- A bright disc that finishes the centre of a desk fan's front guard and hides a casting mark there.
- It sits in a round recess 20.4 mm wide and 0.4 mm deep.
- In the middle of the recess, a stub 8 mm wide stands up to 0.4 mm above the floor. The disc must not rock on it.
- People wipe it, and may push the guard there with a palm, up to 30 N.
- It must keep its shine indoors, with no edge to catch a cloth.
- 50,000 a year.

The disc must clear a stub and still sit flat, so it is a shallow dome with a flat rim. The dome is 17 mm wide and 1.5 mm high inside. At the stub's edge its underside is about 1.2 mm up, so 0.8 mm remains. The rim outside it rests on the recess floor and takes the glue.

Brass C260 draws well and polishes to a gold colour without plating. Left bare, it would not keep its shine: brass tarnishes indoors within months, and sooner where hands touch it. So its face gets a clear lacquer, about 0.01 mm thick, after polishing; the underside stays bare for the glue. The sheet is 0.46 mm thick, so the rim ends almost flush with the recess and gives a cloth little to catch. At 20 mm across, the disc has 0.2 mm of play all round.

It is blanked from strip, domed in a press, tumbled, polished and lacquered. So low a crown needs no trimming afterwards. Whether a 30 N palm dents it should be tried on samples.

CAD program (CadQuery, mm):

```python
"""Badge, in brass C260. The clear lacquer on its face, about 0.01 mm, isn't drawn."""

import math

import cadquery as cq

BADGE_D, BADGE_DOME_D, BADGE_H, BADGE_T = 20, 17, 1.5, 0.46
BEND_R = 2  # between the dome and the flat rim

# The dome's radius, and the points where the bend meets the rim and the dome
dome_r = ((BADGE_DOME_D / 2) ** 2 + BADGE_H**2) / (2 * BADGE_H)
dome_z = BADGE_H - dome_r
rim_x = math.sqrt((dome_r + BEND_R) ** 2 - (BEND_R - dome_z) ** 2)
bend_x = rim_x * dome_r / (dome_r + BEND_R)
bend_z = dome_z + math.sqrt(dome_r**2 - bend_x**2)

badge = (
    cq.Workplane("XZ")
    # The badge's underside, from its axis out
    .moveTo(0, BADGE_H)
    .radiusArc((bend_x, bend_z), dome_r)
    .radiusArc((rim_x, 0), -BEND_R)
    .lineTo(BADGE_D / 2, 0)
    # The same face, BADGE_T higher, back to the axis
    .lineTo(BADGE_D / 2, BADGE_T)
    .lineTo(rim_x, BADGE_T)
    .radiusArc((bend_x, bend_z + BADGE_T), BEND_R)
    .radiusArc((0, BADGE_H + BADGE_T), -dome_r)
    .close()
    .revolve(360, (0, 0, 0), (0, 1, 0))
)

result = badge
```
